We need the fixed half of a folding elbow for a drone's arm. Datum: the lock axis on the arm's middle; x outboard, y toward the fold, z up.

The arm tube (eight-sided, 40 x 70, corners cut 12 and rounded 6) ends at x = -15. It has an insert threaded M4 on both sides, 6 and 28 mm from the tube's end, at z = ±14. The moving half butts at x = -11, with a 46 x 76 mm end face. It turns 150.5 degrees about an upright 8 mm pin at y = 31, in bushes 10 mm outside, and its flank runs 8 mm from the pin's axis. Our half reaches into its two slots, |z| from 16.5 to 25, y above -15.5, x below 9. A 1 mm friction washer lies against each slot's outer face. Springs on the pin press the moving half, the washers and our half together with 3.9 kN; a spacer round the pin, 14 mm across and 35 mm long, props our half from inside.

From above and below, lock screws with 1:10 taper noses, 9.9 mm at |z| = 24, enter 4.5 mm. Six cables of up to 6.5 mm pass through, in a plastic liner that is glued into our half and takes 2 mm a side. Bending in flight is 232 N m, upward. 100 a year.

With the arm lifting, the end faces press at the top and the lower lock screw pulls at the bottom: 232 N m over about 57 mm is 4 kN. That passes through a tongue 6.5 mm thick. Counting only a strip 16 mm wide, about 41 mm² are left beside the taper hole, which gives 100 MPa. I choose 7075-T6, which yields near 500 MPa, because the tongue's root sees more than that average. The root has a 6.5 mm radius.

The piece is milled from several sides and anodised. A 42 mm sleeve with walls of 2.9 mm, 2.7 in the sloping corners, goes 38 mm over the tube, is bonded with 0.1 mm of play, and takes eight screws. A 4 mm bulkhead stops the tube and leaves a 32 x 28 mm passage for the cables.

Two ears, with their outer faces at z = ±24, each carry the lock's taper seat, the bush's bore and a horn. The horn's 14 mm face is set at the fold angle and stops the folded arm on its flank.

The model, in FreeCAD:

```python
"""Inboard knuckle."""

import math
import FreeCAD as App
import Part
from FreeCAD import Vector

CLEAR = {3: 3.4, 4: 4.5, 5: 5.5, 6: 6.6}
LEAD_IN = 0.5
BOND = 0.1
INBOARD_FOLD = 150.5
ARM_W, ARM_H, ARM_CORNER, ARM_R = 40, 70, 12, 6
INSERT_BOLTS, INSERT_BOLT_Z = (6, 28), 14  # from the tube's end, and from its middle
SLEEVE_W, SLEEVE_H, SLEEVE_CORNER, SLEEVE_R = 46, 76, 14, 1
PIVOT_Y = 31
BUTT = 11  # the sleeves' end faces meet this far inboard of the pivot
INNER_SLEEVE = 42
BULKHEAD = 4
EAR_R, EAR_T, EAR_NOTCH_R, HORN_L = 8, 6.5, 12, 14
TONGUE_ROOT_R = 6.5
LUG_T = 13
PASSAGE_W = 32
PASSAGE_H = 28
PASSAGE_R = 6.5
FRICTION_T = 1
LOCK_SEAT_D, LOCK_SEAT_L, LOCK_TAPER = 9.9, 5, 1 / 10
LUG_Z = SLEEVE_H / 2 - LUG_T
EAR_Z = LUG_Z - FRICTION_T
INNER_SEAT = -BUTT - BULKHEAD
LOCK_BORE = LOCK_SEAT_D - LOCK_TAPER * LOCK_SEAT_L
WRAPPED_BUSH_OD = 10  # housing bore, H7: the bush is sold oversize
BOTH = (1, -1)
Y = Vector(0, 1, 0)
Z = Vector(0, 0, 1)


def polar(radius, angle):
    return radius * math.cos(math.radians(angle)), radius * math.sin(math.radians(angle))


def sunk(diameter, depth, point, way):
    """A hole's cylinder, from its mouth at point; way points out of the work."""
    return Part.makeCylinder(diameter / 2, depth, point, way * -1)


def lead_in(diameter, point, way):
    return Part.makeCone(diameter / 2 + LEAD_IN, diameter / 2, LEAD_IN, point, way * -1)


def round_long_edges(prism, radius):
    """Fillet the edges that run along X."""
    return prism.makeFillet(radius, [e for e in prism.Edges if e.BoundBox.XLength > 1])


def octagon(x, width, height, corner, radius, grow=0):
    """An octagonal bar that runs inboard from x."""
    w, h = width / 2 + grow, height / 2 + grow
    c = corner + grow * (2 - math.sqrt(2))
    corners = [(w, h - c), (w - c, h), (c - w, h), (-w, h - c), (-w, c - h), (c - w, -h), (w - c, -h), (w, c - h)]
    points = [Vector(x, y, z) for y, z in corners]
    section = Part.Face(Part.makePolygon(points + points[:1]))
    return round_long_edges(section.extrude(Vector(-INNER_SLEEVE, 0, 0)), radius + grow)


def passage():
    corner = Vector(-BUTT - INNER_SLEEVE, -PASSAGE_W / 2, -PASSAGE_H / 2)
    return round_long_edges(Part.makeBox(INNER_SLEEVE, PASSAGE_W, PASSAGE_H, corner), PASSAGE_R)


def mouth(part, x):
    """The rim of the opening in a piece's end face."""
    face = [f for f in part.Faces if abs(f.CenterOfMass.x - x) < 1e-4][0]
    return [e for w in face.Wires if not w.isSame(face.OuterWire) for e in w.Edges]


def tube_holes(end, way, half_width):
    """The eight screws at a tube's end, which looks along way."""
    return [(Vector(end - way * x, side * half_width, z * INSERT_BOLT_Z), Y * side) for side in BOTH for z in BOTH for x in INSERT_BOLTS]


def arc(start, end, centre):
    """The shorter arc about centre."""
    middle = (start - centre) + (end - centre)
    middle.normalize()
    return Part.Arc(start, centre + middle * (start - centre).Length, end).toShape()


def ear(fold):
    """Lock tongue, pivot eye, and the horn on which the folded arm stops."""
    pivot = Vector(0, PIVOT_Y, 0)
    notch = Vector(math.sqrt((EAR_R + EAR_NOTCH_R) ** 2 - (PIVOT_Y / 2) ** 2), PIVOT_Y / 2, 0)
    reach = EAR_R / (EAR_R + EAR_NOTCH_R)
    tongue_end, eye_start = notch * reach, pivot + (notch - pivot) * reach
    eye_end = pivot + Vector(*polar(EAR_R, fold - 90), 0)
    horn = eye_end + Vector(*polar(HORN_L, fold), 0)
    root_start, root_end = Vector(-BUTT, -EAR_R - TONGUE_ROOT_R, 0), Vector(TONGUE_ROOT_R - BUTT, -EAR_R, 0)
    tongue_start = Vector(0, -EAR_R, 0)
    outline = Part.Wire([
        *Part.makePolygon([eye_end, horn, Vector(-BUTT, horn.y, 0), root_start]).Edges,
        arc(root_start, root_end, Vector(root_end.x, root_start.y, 0)),
        Part.LineSegment(root_end, tongue_start).toShape(),
        arc(tongue_start, tongue_end, Vector(0, 0, 0)),
        arc(tongue_end, eye_start, notch),
        arc(eye_start, eye_end, pivot),
    ])
    plate = Part.Face(outline).extrude(Vector(0, 0, EAR_T))
    tip = [e for e in plate.Edges if e.BoundBox.ZLength > EAR_T / 2 and abs(e.CenterOfMass.y - horn.y) < 1e-4]
    plate = plate.makeFillet(SLEEVE_R, tip)
    plate.translate(Vector(0, 0, EAR_Z - EAR_T))

    eye, lock = Vector(0, PIVOT_Y, EAR_Z), Vector(0, 0, EAR_Z)
    for tool in (
        sunk(WRAPPED_BUSH_OD, EAR_T, eye, Z),
        lead_in(WRAPPED_BUSH_OD, eye, Z),
        # the lock screw's taper seat
        sunk(LOCK_BORE, EAR_T, lock, Z),
        Part.makeCone(LOCK_SEAT_D / 2, LOCK_BORE / 2, LOCK_SEAT_L, lock, Z * -1),
    ):
        plate = plate.cut(tool)
    return plate


KNUCKLE_HOLES = tube_holes(INNER_SEAT, 1, SLEEVE_W / 2)


def knuckle(fold):
    elbow = octagon(-BUTT, SLEEVE_W, SLEEVE_H, SLEEVE_CORNER, SLEEVE_R)
    elbow = elbow.cut(passage())
    elbow = elbow.cut(octagon(INNER_SEAT, ARM_W, ARM_H, ARM_CORNER, ARM_R, BOND))
    elbow = elbow.makeChamfer(LEAD_IN, mouth(elbow, -BUTT - INNER_SLEEVE) + mouth(elbow, -BUTT))
    upper = ear(fold)
    lower = upper.mirror(Vector(0, 0, 0), Z)
    elbow = elbow.fuse(upper).fuse(lower).removeSplitter()
    for point, way in KNUCKLE_HOLES:
        elbow = elbow.cut(sunk(CLEAR[4], SLEEVE_W / 4, point, way))
    return elbow


def make_inboard_knuckle():
    return knuckle(INBOARD_FOLD)


result = make_inboard_knuckle()
Part.show(result)
```
